Where the right wing of a small aircraft meets the fuselage, its foam needs a hard end face. The wing comes off by hand for transport, 300 aircraft a year. Its section there has a 212 mm chord, 26 mm of thickness and a flat underside. Distances are aft of the leading edge and above that underside.

Two carbon tubes, 12 mm outside and 10 mm inside, end in the rib at 67 and 132 mm, both 9 mm up. Joiners of 9.8 mm slide through into them and carry the lift. An M4 thumb screw from the fuselage side, at 99.5 mm and 9 mm up, keeps the wing from sliding off. At 148 mm, 7 mm up, sits a snap-in plug with an 11 x 6 mm body and a flange of 15 x 9 x 1 mm. Its latches catch 3.6 mm behind the flange's front face, and it must float 0.8 mm each way.

The plug's latches fix the thickness: 3.5 mm, over the whole wing section. The joiners take the lift, so the rib mainly has to hold tubes, screw and plug in their places.

Each carbon tube sits 2 mm deep in a 12.2 mm seat and is glued there. The remaining 1.5 mm has a 10.2 mm hole, which covers the tube's end and leaves the joiner 0.2 mm all round. Powder printing can take that up, so a 10.2 mm drill goes through the hole before the tube is glued in. For the screw there is a brass M4 insert in a boss 11 mm across, running 7 mm on into the wing, because 3.5 mm is too thin for it. Its hole is 5.6 mm, which the usual M4 insert for melting in needs; a 5 mm hole would be 0.6 mm too tight. That leaves 2.7 mm of wall in the boss.

The plug's window is 12.6 x 7.6 mm, with a recess of 16.6 x 10.6 mm for its flange. That is 0.8 mm of float all round, and the flange lies flush with the mating face. Four openings lighten the rest, with at least 4 mm left between them, the boss and the tube seats. Seats, boss and recess lie on both faces, so I print it in PA12 powder.

CAD program (CadQuery, mm):

```python
"""Starboard root rib, in its place in the aircraft: x to port, y aft, z up.
The leading edge is at y = 388, the underside at z = 212 and the mating face at x = -36."""

import cadquery as cq

GLUE = 0.1  # bond line
SIDES = (1, -1)  # port, starboard
BAY_HALF = 36
ROOT_X, WING_Z, LE, TE, TE_T = 39.5, 212, 388, 600, 3  # a trailing edge that fills with beads
WING_T = 26
AEROFOIL = [(0.9, 0.34), (0.8, 0.5), (0.7, 0.66), (0.6, 0.8), (0.5, 0.92), (0.4, 0.99), (0.3, 0.99), (0.2, 0.9), (0.1, 0.71), (0.04, 0.52), (0.005, 0.37),
            (0, 0.25), (0.005, 0.13), (0.04, 0.04), (0.09, 0), (0.16, 0)]
SPAR_Y = 455
SLEEVE_Y = 520
SPAR_D = 12
SPAR_BORE = 10
SPAR_SEAT = 2
SPAR_COVER_T = 3
SPAR_Z = WING_Z + SPAR_COVER_T + SPAR_D / 2
BOLT_Y, BOLT_BOSS, BOLT_BOSS_L = (SPAR_Y + SLEEVE_Y) / 2, 11, 7  # midway between the joiners, with room for a finger on each side
LEAD_Y = 536
LEAD_Z = 219
PLUG_W = 11
PLUG_H = 6
PLUG_FLOAT = 0.8
PLUG_FLANGE = (15, 9, 1)
INSERT_M4 = 5.6  # hole for the usual melt-in insert
RIB_T = ROOT_X - BAY_HALF


def knots(points):
    """Even knots of a cubic curve with these control points."""
    spans = len(points) - 3
    return [0] * 3 + [k / spans for k in range(spans + 1)] + [1] * 3


def knot_point(points, i):
    """Point at the i-th distinct knot of the cubic curve with these control points."""
    t = knots(points)
    u = t[i + 3]
    first = min(i, len(points) - 4)
    d = points[first:first + 4]
    for r in (1, 2, 3):
        for j in range(3, r - 1, -1):
            low, high = t[first + j], t[first + j + 4 - r]
            a = (u - low) / (high - low)
            d[j] = tuple((1 - a) * p + a * q for p, q in zip(d[j - 1], d[j]))
    return d[3]


def wing_section(workplane):
    curve = [(TE, WING_Z + TE_T), *((LE + (TE - LE) * c, WING_Z + WING_T * t) for c, t in AEROFOIL)]
    spans = len(curve) - 3
    through = [knot_point(curve, i) for i in range(spans + 1)]
    tangents = [tuple(3 * spans * (q - p) for p, q in zip(a, b)) for a, b in (curve[:2], curve[-2:])]
    return (
        workplane.moveTo(TE, WING_Z)
        .lineTo(*curve[0])
        .spline(through[1:], tangents=tangents, parameters=knots(curve)[3:-3], scale=False, includeCurrent=True)
        .close()
    )


def make_starboard_root_rib():
    mating_face = cq.Workplane("YZ", origin=(-BAY_HALF, 0, 0))
    rib = wing_section(mating_face).extrude(-RIB_T)
    rib = (
        rib.copyWorkplane(mating_face)
        .moveTo(BOLT_Y, SPAR_Z)
        .circle(BOLT_BOSS / 2)
        .extrude(-(RIB_T + BOLT_BOSS_L))
        .moveTo(BOLT_Y, SPAR_Z)
        .hole(INSERT_M4, 8.5)
    )
    rib = (
        rib.copyWorkplane(cq.Workplane("ZY", origin=(-ROOT_X, 0, 0)))
        .pushPoints([(SPAR_Z, y) for y in (SPAR_Y, SLEEVE_Y)])
        .cboreHole(SPAR_BORE + 2 * GLUE, SPAR_D + 2 * GLUE, SPAR_SEAT)
    )
    rib = (
        rib.copyWorkplane(mating_face)
        .moveTo(LEAD_Y, LEAD_Z)
        .rect(PLUG_W + 2 * PLUG_FLOAT, PLUG_H + 2 * PLUG_FLOAT)
        .cutBlind(-RIB_T)
        .moveTo(LEAD_Y, LEAD_Z)
        .rect(*(size + 2 * PLUG_FLOAT for size in PLUG_FLANGE[:2]))
        .cutBlind(-(PLUG_FLANGE[2] + GLUE))
    )
    # lightening holes
    return (
        rib.copyWorkplane(mating_face)
        .moveTo(SPAR_Y - 27, SPAR_Z + 1.5)
        .slot2D(32, 14)
        .cutBlind(-RIB_T)
        .pushPoints([(BOLT_Y + end * 16, SPAR_Z + 2) for end in SIDES])
        .circle(6.5)
        .cutBlind(-RIB_T)
        .moveTo(LEAD_Y + 23, LEAD_Z - 1.5)
        .slot2D(22, 5)
        .cutBlind(-RIB_T)
    )


result = make_starboard_root_rib()
```
